Body of a fibre-optic plug. Datum: tip z = 0, cable toward +z, sizes centred on the axis.

- Adapter (IEC 61754-7): nose 9.54 x 4.95 mm; key 2.5 wide, top 3.1 above axis; side channels 3.0 high, 8.44 across; catches at z = 8.0, recesses to 10.2.
- Ferrule: nose 6.4 x 2.45, flange 7.0 x 3.0 from z = 5.0; floats back 1.6, returns centred.
- Main spring: 4.1 diameter, z = 10.2 to 18.3; its front seat, equally wide, starts at 9.4.
- Spring push, from behind: tongue 7.2 x 3.1 with a 4.3 round in its middle, from z = 18.3; hooks 2.4 high reach x = ±4.15, rear faces at z = 10.0, raked 10°; 60 N rearward.
- Sliding sleeve: bore 9.74 x 5.7; shoulder at z = 10.4 beside slots 2.9 wide, reaching ±3.2; rear end at 18.6, stroke 2.5, 30 N.
- Two sleeve springs: 1.35 diameter, x = ±4.85, z = 10.4 to 18.5.
- -10 to 60 °C; 400,000 a year.

Seven neighbours share one small section, so the walls are what is left between them. PBT-GF30, injection moulded, is stiff enough for the 60 N at the hook windows and makes every opening in one shot. Cores come from both ends; side slides form channels, grooves and windows.

The ferrule's flange rests in a taper between z = 4.8 and 5.1, which centres it. Behind that the cavity is 7.2 x 3.2 mm, 0.1 mm clear a side, and opens at 0.5 degrees.

The round spring bore starts at 4.3 mm. Under the 4.95 mm nose it would leave 0.3 mm of wall, so the body rises to 5.5 mm from z = 8.8 and keeps about 0.5 mm.

The key and a barb opposite both end at z = 10.4, where they stop the sleeve's shoulder. A flange at z = 21.1 stops it after 2.5 mm. The sleeve springs lie in half-open side grooves, with about 0.4 mm of wall to the cavity.

The part in FreeCAD (millimetres):

```python
"""Housing."""

import math

import FreeCAD as App
import Part
from FreeCAD import Vector

DRAFT = 0.5
PLAY = 0.1  # a side, between mouldings that slide
NOSE_W, NOSE_H, NECK_W, CHANNEL_H, LEAD_IN = 9.54, 4.95, 8.44, 3.0, 0.3
RIDGE_Z, CATCH_Z, RECESS_END = 6.3, 8.0, 10.2
KEY_W = 2.5
KEY_TOP = 3.1
KEY_RAMP = 1.0
MT_W, MT_H, MT_FLANGE_W, MT_FLANGE_H = 6.4, 2.45, 7.0, 3.0
MT_SHOULDER = 5.0
SIDE_R = 7.0
SLEEVE_END = 18.6
SLEEVE_TRAVEL = 2.5
STOP_Z = 10.4
BODY_Z, BODY_H, CORNER = 8.8, 5.5, 0.4
FLANGE_W, FLANGE_H, FLANGE_T = 10.4, 6.6, 0.8
FLANGE_Z = SLEEVE_END + SLEEVE_TRAVEL
HOUSING_END = FLANGE_Z + FLANGE_T
CAVITY_W, CAVITY_H = MT_FLANGE_W + 2 * PLAY, MT_FLANGE_H + 2 * PLAY
THROAT_Z, CAVITY_Z = MT_SHOULDER - 2 * PLAY, MT_SHOULDER + PLAY  # the ends of the ferrule's tapered seat
BORE_Z, GROOVE_D, GROOVE_END, MOUTH_CHAMFER = 9.2, 1.45, 18.5, 0.2
HOOK_WINDOW_Z, HOOK_Z, HOOK_RAKE = 8.4, 10.0, 10  # raked, so that a pull draws the hooks into their windows
MAIN_D = 4.1
SIDE_X = 4.85
HOOK_H = 2.4


def polygon(points):
    """A closed wire through the points."""
    return Part.makePolygon(points + points[:1])


def barrel(width, height, z):
    """The section of the flanges: two flats between curved sides."""
    y = height / 2
    x = width / 2 - SIDE_R + math.sqrt(SIDE_R**2 - y**2)
    a, b, c, d = Vector(-x, -y, z), Vector(x, -y, z), Vector(x, y, z), Vector(-x, y, z)
    return Part.Face(Part.Wire([
        Part.LineSegment(a, b).toShape(),
        Part.Arc(b, Vector(width / 2, 0, z), c).toShape(),
        Part.LineSegment(c, d).toShape(),
        Part.Arc(d, Vector(-width / 2, 0, z), a).toShape(),
    ]))


def chamfered(width, height, z):
    x, y = width / 2, height / 2
    return Part.Face(polygon([
        Vector(-x + CORNER, -y, z), Vector(x - CORNER, -y, z), Vector(x, -y + CORNER, z), Vector(x, y - CORNER, z),
        Vector(x - CORNER, y, z), Vector(-x + CORNER, y, z), Vector(-x, y - CORNER, z), Vector(-x, -y + CORNER, z),
    ]))


def rectangle(width, height, z):
    x, y = width / 2, height / 2
    return polygon([Vector(-x, -y, z), Vector(x, -y, z), Vector(x, y, z), Vector(-x, y, z)])


def side_prism(points, height):
    """A profile of (x, z) points, extruded along y and centred on the axis."""
    profile = polygon([Vector(x, -height / 2, z) for x, z in points])
    return Part.Face(profile).extrude(Vector(0, height, 0))


def both_sides(shapes):
    """The shapes and their mirror images across the YZ plane."""
    return shapes + [shape.mirror(Vector(0, 0, 0), Vector(1, 0, 0)) for shape in shapes]


def cavity_draft(z):
    """How far each wall of the housing's cavity has opened at z."""
    return (z - CAVITY_Z) * math.tan(math.radians(DRAFT))


def housing_cavity():
    """The mouth in which the ferrule floats, the tapered seat that leads it in and centres it, the room behind, and the main spring's bore"""
    mouth = HOUSING_END - MOUTH_CHAMFER
    throat_w, throat_h = MT_W + 2 * PLAY, MT_H + 2 * PLAY
    front = THROAT_Z * math.tan(math.radians(2 * DRAFT))
    back = cavity_draft(mouth)
    end = back + MOUTH_CHAMFER
    sections = [
        rectangle(throat_w + 2 * front, throat_h + 2 * front, 0),
        rectangle(throat_w, throat_h, THROAT_Z),
        rectangle(CAVITY_W, CAVITY_H, CAVITY_Z),
        rectangle(CAVITY_W + 2 * back, CAVITY_H + 2 * back, mouth),
        rectangle(CAVITY_W + 2 * end, CAVITY_H + 2 * end, HOUSING_END),
    ]
    cavity = Part.makeLoft(sections, True, True)
    bore_r, bore_l = MAIN_D / 2 + PLAY, HOUSING_END - BORE_Z
    bore = Part.makeCone(
        bore_r, bore_r + bore_l * math.tan(math.radians(DRAFT)), bore_l, Vector(0, 0, BORE_Z)
    )
    return cavity.fuse(bore)


def hook_face(x):
    """The point, x from the axis, of the raked face on which a hook meets its window."""
    return x, HOOK_Z + (x - CAVITY_W / 2) * math.tan(math.radians(HOOK_RAKE))


nose, neck = NOSE_W / 2, NECK_W / 2
housing = chamfered(NOSE_W, NOSE_H, 0).extrude(Vector(0, 0, BODY_Z))
housing = housing.makeChamfer(LEAD_IN, [edge for edge in housing.Edges if edge.CenterOfMass.z < 1e-6])
body = chamfered(NOSE_W, BODY_H, BODY_Z).extrude(Vector(0, 0, GROOVE_END - BODY_Z))

# The neck's curved sides run flush into the flange; its front is the sleeve springs' seat
flange = barrel(FLANGE_W, FLANGE_H, GROOVE_END).extrude(Vector(0, 0, HOUSING_END - GROOVE_END))
flange = flange.cut([
    Part.makeBox(
        FLANGE_W, (FLANGE_H - BODY_H) / 2, FLANGE_Z - GROOVE_END, Vector(-FLANGE_W / 2, y, GROOVE_END)
    )
    for y in (-FLANGE_H / 2, BODY_H / 2)
])

# The key and the barb opposite end together, as the sleeve's forward stop
key_profile = polygon([
    Vector(-KEY_W / 2, y, z)
    for y, z in [
        (0, LEAD_IN), (NOSE_H / 2, LEAD_IN), (KEY_TOP, LEAD_IN + KEY_RAMP), (KEY_TOP, STOP_Z), (-KEY_TOP, STOP_Z),
        (-KEY_TOP, BODY_Z + KEY_RAMP), (-BODY_H / 2, BODY_Z), (0, BODY_Z),
    ]
])
key = Part.Face(key_profile).extrude(Vector(KEY_W, 0, 0))
housing = housing.multiFuse([body, flange, key]).removeSplitter()

# Channels, catch ridges with 45 degree ramps, and recesses for the adapter's latches
channel = side_prism(
    [(neck - LEAD_IN, 0), (nose, 0), (nose, RIDGE_Z + nose - neck), (neck, RIDGE_Z), (neck, LEAD_IN)],
    CHANNEL_H,
)
recess = side_prism(
    [(nose, CATCH_Z - nose + neck), (nose, RECESS_END), (neck, RECESS_END), (neck, CATCH_Z)],
    CHANNEL_H,
)
housing = housing.cut(both_sides([channel, recess]))

# Grooves for the sleeve springs
groove = Part.makeCylinder(GROOVE_D / 2, GROOVE_END - HOOK_Z, Vector(SIDE_X, 0, HOOK_Z))
housing = housing.cut(both_sides([groove]))

# Windows for the spring push's hooks
window = side_prism(
    [(CAVITY_W / 2, HOOK_WINDOW_Z), (neck, HOOK_WINDOW_Z), hook_face(neck), hook_face(CAVITY_W / 2)],
    HOOK_H + 2 * PLAY,
)
housing = housing.cut(both_sides([window]))

housing = housing.cut(housing_cavity())

result = housing.removeSplitter()
Part.show(result)
```
